- Closes one end of an air valve's spool bore, seats the return spring and stops the spool.
- Depths count outward from the body's end face, heights from the body's underside.
- Body: 7 mm bore at height 16.5 on the centre line. M2 threads, 3.9 mm deep, lie, seen from the body, 5.7 mm left at height 21.2 and 5.7 mm right at height 2.8, for M2 x 10 screws.
- An O-ring, 8 mm bore and 1 mm cord, seals round the bore.
- Spool: its 4 mm end must stop 0.55 mm outside the face. Air leaves through a 2.1 mm hole in that end, and must still pass when the spool is stopped.
- Spring: 6 mm outside, 5.2 inside, 10.35 long at rest; its inner end then lies 5.35 mm inside the body.
- Valves stand side by side at 16 mm.
- 7 bar inside, about 56 N on the cover. An 11 mm piston, also at 7 bar, holds the spool on its stop against the air on its 7 mm end; through stop and spring this adds 0.7 x (95.0 - 38.5), about 40 N. 200,000 a year.

The cover carries about 96 N, 56 N from the air and 40 N from the stopped spool and its spring, and holds several shapes round one axis, which suits a single moulding in glass-filled PBT. It is 15.5 mm wide, clear of the next valve.

The spring reaches 5.35 mm into the body, so its well is 5 mm deep. A post inside the coil, 3.6 mm thick at its tip, ends 0.55 mm outside the body's face and stops the spool there. A flat post would shut the spool's air hole, so a slot 1 mm wide crosses its tip.

The O-ring lies in a recess 0.72 mm deep, which squeezes its 1 mm cord by 28%. The screw heads seat at 7 mm, leaving 3 mm of each screw in the body's 3.9 mm of thread. Coring from the inner face, down to a 2 mm outer wall, thins the section away from the well. The well's floor is still 4.3 mm thick and its sides about the same, so the gate belongs there, to pack them against sinks and voids.

The part in CadQuery (millimetres):

```python
"""End cover."""

import cadquery as cq

DRAFT = 0.6
BODY_L = 50
END = BODY_L / 2
AXIS_Z = 16.5
STROKE = 3.4
NECK_D = 4
SPIGOT_L = 2.5
GUIDE_X = 19.55
GUIDE_W = 3.6
SHOULDER = GUIDE_X + GUIDE_W / 2
SPOOL_END = SHOULDER + SPIGOT_L
CAP_W = 15.5
CAP_H = 24
COVER_L = 9.3
COVER_SCREWS = [(-5.7, 21.2), (5.7, 2.8)]
COVER_GRIP = 7
SPRING_WELL = 5
FACE_GLAND = 0.72


def turned(profile):
    """A solid of revolution about the spool axis from (x, radius) corners."""
    return (
        cq.Workplane("XZ", origin=(0, 0, AXIS_Z))
        .polyline(profile)
        .close()
        .revolve(360, (0, 0, 0), (1, 0, 0))
    )


def rounded(corners, radius):
    """A flat outline from (x, y) corners, all rounded to one radius."""
    return cq.Sketch().polygon([*corners, corners[0]]).vertices().fillet(radius).reset()


def window(u0, u1, v0, v1, radius=0.5):
    return rounded([(u0, v0), (u1, v0), (u1, v1), (u0, v1)], radius)


def head_seats(body, screws, d, mouth):
    """Counterbores that open to the nearer side."""
    mouths = [(y + (d if y > 0 else -d) / 2, z) for y, z in screws]
    seats = cq.Workplane("YZ").workplane(offset=-COVER_GRIP)
    bores = seats.pushPoints(screws).circle(d / 2).extrude(-COVER_L)
    slots = seats.pushPoints(mouths).rect(d, mouth).extrude(-COVER_L)
    return body.cut(bores).cut(slots)


cover = (
    cq.Workplane("YZ")
    .placeSketch(window(-CAP_W / 2, CAP_W / 2, 0, CAP_H, 0.6))
    .extrude(-COVER_L, taper=DRAFT)
    .faces("<X")
    .edges()
    .fillet(0.3)
)

# name panel
cover = cover.cut(
    cq.Workplane("YZ")
    .workplane(offset=-COVER_L)
    .placeSketch(window(-4.2, 4.2, 12, 15.2, 0.2))
    .extrude(0.25)
)

cover = head_seats(cover, COVER_SCREWS, 4.4, 2.4)
cover = cover.cut(
    cq.Workplane("YZ").pushPoints(COVER_SCREWS).circle(1.1).extrude(-COVER_L)
)

# coring
cover = cover.cut(
    cq.Workplane("YZ")
    .placeSketch(
        rounded([(-6, 1.8), (2.6, 1.8), (2.6, 5.9), (6, 5.9), (6, 10.4), (-6, 10.4)], 0.8)
    )
    .extrude(2 - COVER_L, taper=1)
)
cover = cover.cut(
    cq.Workplane("YZ").center(5.2, 21.5).circle(1.2).extrude(2 - COVER_L, taper=1)
)

cover = cover.cut(
    turned(
        [
            (0, 0),
            (0, 5.05),
            (-FACE_GLAND, 5.05),
            (-FACE_GLAND, 3.4),
            (-SPRING_WELL, 3.2),
            (-SPRING_WELL, 0),
        ]
    )
)

stop = END - SPOOL_END - STROKE / 2  # the post that stops the spool
cover = cover.union(
    turned([(-SPRING_WELL, 0), (-SPRING_WELL, 1.9), (stop, 1.8), (stop, 0)])
)

# keeps the spool's air way open
cover = cover.cut(cq.Workplane("XY", origin=(stop, 0, AXIS_Z)).box(1.6, NECK_D, 1))

result = cover
```
